The top of a lab chiller's cabinet is yours: people lift flasks through it, spill coolant on it and wipe it with ethanol. There's no frame up there, so it also ties the four panels together.

Datum: cabinet centre at the panels' top edge, x right, y rearward, z up. The panels' outer faces are at x ±315 and y ±365, with 22 mm bevels at the corners. Each has two M4 nuts, ±224 mm from its middle, at z -7.1. The bath's axis is at (0, -15). Its rim, at z -5.2, carries a foam gasket, 520 to 540 mm across and 10 thick, which the deck should squeeze by about a third. Flasks are up to 280 mm across. A cooling coil of 425 mm inside diameter lies in the bath and shouldn't be knocked. A collar will be welded under the opening's edge.

Spills and ethanol call for a bare metal that stays clean: polished 304, 1.2 mm thick, laser-cut and folded.

The deck is a shallow cap. All eight edges, bevels included, fold down, 16 mm deep outside, so it holds the panels together on every side and spills run off outside them. Folding leaves an open slit at each of the eight corners, 0.9 mm wide inside and 1.8 mm outside, which would let spills in behind the folds to the panels' top edge. So all eight are welded shut over the full 16 mm, ground flush to a 2.4 mm radius and polished. The folds stand 0.8 mm clear of the panels, 1.1 mm at the bevels, which lets the cap drop over a cabinet that isn't quite square. Eight 5 mm holes leave the M4 screws 0.5 mm a side.

Its underside lies at z 1.2. The gasket is then 6.4 mm high, squeezed by just over a third, and closes the gap between bath and cabinet.

The opening is 420 mm. A 280 mm flask passes with 70 mm a side for hands, while the edge still covers the coil's inner side by 2.5 mm all round. The inside bend radius is one thickness.

The model, in CadQuery:

```python
"""Deck. Its top face is at z = 0, 2.4 mm above the panels' top edge; the Z_ constants are heights above the floor."""

from math import radians, sqrt, tan
import cadquery as cq

HALF_W = 315
BEVEL = 22
HALF_D = 365
SHEET = 1.2
Z_BAND = 1155
Z_TOP = 1171
Z_DECK_SCREW = Z_BAND + 6.5
DECK_SCREW_X = 224
DECK_PLAY = 0.8
DECK_HOLE = 5
TANK_Y = -15
BATH_D = 420
Z = cq.Vector(0, 0, 1)
BOTH = (-1, 1)
DECK_SCREWS = [(s * DECK_SCREW_X, Z_DECK_SCREW) for s in BOTH]


def flange(a, b, t, depth):
    """The sheet bent down square from the edge a-b of a plate under z = 0, with an inside radius of t.
    The weld that closes the corner at a turns the same section through 45 degrees."""
    start = cq.Vector(a[0], a[1], 0)
    along = cq.Vector(b[0], b[1], 0) - start
    c = sqrt(0.5)
    section = (
        cq.Workplane(cq.Plane(origin=start, xDir=along.cross(Z), normal=-along))
        .moveTo(0, 0)
        .threePointArc((2 * t * c, 2 * t * (c - 1)), (2 * t, -2 * t))
        .lineTo(2 * t, -depth)
        .lineTo(t, -depth)
        .lineTo(t, -2 * t)
        .threePointArc((t * c, t * (c - 2)), (0, -t))
        .close()
    )
    fold = section.extrude(-along.Length)
    weld = section.toPending().revolve(45, (0, 0), (0, -1))
    return fold.union(weld)


x, y, cut = HALF_W + DECK_PLAY - SHEET, HALF_D + DECK_PLAY - SHEET, BEVEL - 2 * SHEET * (1 - tan(radians(22.5))) / 2
half = [(cut - x, -y), (x - cut, -y), (x, cut - y), (x, y - cut)]
outline = half + [(-u, -v) for u, v in half]

deck = (
    cq.Workplane("XY")
    .polyline(outline)
    .close()
    .moveTo(0, TANK_Y)
    .circle(BATH_D / 2)
    .extrude(-SHEET)
)
for a, b in zip(outline, outline[1:] + outline[:1]):
    deck = deck.union(flange(a, b, SHEET, Z_TOP - Z_BAND))

# screw holes, each drilled through two opposite flanges
for plane in ("XZ", "YZ"):
    deck = deck.cut(
        cq.Workplane(plane, origin=(0, 0, -Z_TOP))
        .pushPoints(DECK_SCREWS)
        .circle(DECK_HOLE / 2)
        .extrude(2 * HALF_D, both=True)
    )

result = deck
```
